In a plasma photoresist stripper, mixed oxygen and nitrogen leave a valve at the top of a gas box and enter a filter on top of the plasma source. One line has to bridge the gap.

- Start, the datum: a gland on the valve, facing straight up.
- End: a gland on the filter, also facing straight up, 374.3 mm away horizontally and 236.5 mm lower.
- Gland weld ends: 316L, 6 mm outside, 4.6 mm bore.
- The gas box's roof lies 3 mm above the datum and is slotted for the line. Above the datum 280 mm are free.
- The line must lift off upward for service once both gland nuts are undone.
- Pressure: from vacuum to 2 bar. The gas goes to the wafer, so the inside must stay clean and leak-tight.
- Yearly need: 60.

Both glands face up, so the line is an upside-down U: up from the valve, across, and down to the filter. Two bends in one plane make it from a single tube, and with both ends vertical it lifts straight off.

It first rises 60 mm. After the 14 mm bend radius, 46 mm of straight tube remain for the orbital welding head, and the crossing passes 54 mm above the gas box's roof. The other leg drops 296.5 mm. This long, slender leg and the crossing flex a little, so small errors between box and source don't strain the face seals.

The 6 x 0.7 mm section matches the glands' weld ends. Pressure hardly loads it: 0.2 MPa x 4.6 / (2 x 0.7) = 0.7 MPa.

The material is 316L, like the glands. The tube is bought electropolished inside, since no bath reaches far into a 4.6 mm bore about 0.7 m long. After bending it is cleaned, and the glands are orbital-welded on with argon flowing through it, because any particle or oxide loosened here would load the filter.

The part in build123d (millimetres):

```python
"""Process line. The origin is the tube's end at the valve's gland; x points up, and y across to the filter."""

import math
from build123d import *

SHEET = 1.5
CHAMBER_X = 255
LOCK_ARM_X = 675
DECK_Z = 735
YZ = Plane.YZ
CUT = Mode.SUBTRACT


def point(frame, x=0, y=0, z=0):
    return [round(v, 4) for v in (frame * Pos(x, y, z)).position]


GAS_Y = 336
GAS_INLETS = [(-GAS_Y, 262), (-GAS_Y, 138)]
BULKHEAD_TIPS = (-22.7, 22)
CHAMBER = Pos(CHAMBER_X, 0, DECK_Z)
VESSEL_H = 150
LOCK_HALF = 210
VENT_AT = (-200, 120)
BAFFLE_T = 20
CHAMBER_LID_T = 25
SOURCE = CHAMBER * Pos(0, 0, VESSEL_H + BAFFLE_T + CHAMBER_LID_T)
TRAP_L = 59.7
APPLICATOR_H = 80
SLEEVE_L, GAS_CAP_L = 60, 32
GAS_TUBE_D, GAS_TUBE_WALL, GAS_BEND_R = 6, 0.7, 14  # metric tube on 1/4 face seal glands
GASKET_T, GLAND_L = 0.7, 28  # face seal 1/4
JOINT_L = GASKET_T + GLAND_L  # from a male tip to the gland's weld
STICK_PITCH = 55
FLOW_L = 124
GAS_VALVE_L = 70
CONNECTOR_L = 23
GAS_FILTER_L = 75
TEE = STICK_PITCH / 2
GAS_X = LOCK_ARM_X + VENT_AT[0] - STICK_PITCH  # the valve's place along the machine
VENT_DROP = 30
PROCESS_LINE_RISE = 60
GAS_FILTER = SOURCE * Pos(0, 0, TRAP_L + APPLICATOR_H + SLEEVE_L + GAS_CAP_L)
VENT_VALVE_V = VENT_AT[1] + VENT_DROP + JOINT_L + GAS_VALVE_L / 2
LOWER_TEE_V = VENT_VALVE_V + GAS_VALVE_L / 2 + JOINT_L + TEE
FLOW_V = LOWER_TEE_V + TEE + JOINT_L + FLOW_L / 2
STICK_VALVE_V = FLOW_V + FLOW_L / 2 + GASKET_T + GAS_VALVE_L / 2
UPPER_TEE_V = STICK_VALVE_V + GAS_VALVE_L / 2 + JOINT_L + TEE
GAS_VALVE_V = UPPER_TEE_V + TEE + JOINT_L + GAS_VALVE_L / 2
RISER_V, PROCESS_LINE_V = BULKHEAD_TIPS[1] + JOINT_L, GAS_VALVE_V + GAS_VALVE_L / 2 + JOINT_L
INLET_X = SHEET - BULKHEAD_TIPS[0] + JOINT_L


def inlet_run(k):
    run, rise = GAS_X - (1 - k) * STICK_PITCH - INLET_X, DECK_Z + BULKHEAD_TIPS[0] - JOINT_L - GAS_INLETS[k][1]
    return [(0, 0), (run, 0), (run, rise)]


def process_run():
    span, drop = math.hypot(GAS_X - CHAMBER_X, GAS_Y), DECK_Z + PROCESS_LINE_V - point(GAS_FILTER, z=GAS_FILTER_L + JOINT_L)[2]
    return [(0, 0), (PROCESS_LINE_RISE, 0), (PROCESS_LINE_RISE, span), (-drop, span)]


GAS_TUBES = {
    "Oxygen inlet": inlet_run(0),
    "Nitrogen inlet": inlet_run(1),
    "Oxygen riser": [(0, 0), (LOWER_TEE_V + TEE - RISER_V, 0)],
    "Nitrogen riser": [(0, 0), (LOWER_TEE_V - TEE - RISER_V, 0)],
    "Gas elbow": [(0, 0), (TEE, 0), (TEE, TEE)],
    "Vent line": [(0, 0), (VENT_DROP, 0), (VENT_DROP, GAS_Y - LOCK_HALF - CONNECTOR_L - JOINT_L)],
    "Process line": process_run(),
}
name = "Process line"

corners = GAS_TUBES[name]
with BuildPart() as part:
    with BuildLine() as path:
        if corners[2:]:
            FilletPolyline(*corners, radius=GAS_BEND_R)
        else:
            Line(*corners)
    with BuildSketch(YZ):
        Circle(GAS_TUBE_D / 2)
        Circle(GAS_TUBE_D / 2 - GAS_TUBE_WALL, mode=CUT)
    sweep(path=path.line)

result = part.part
```
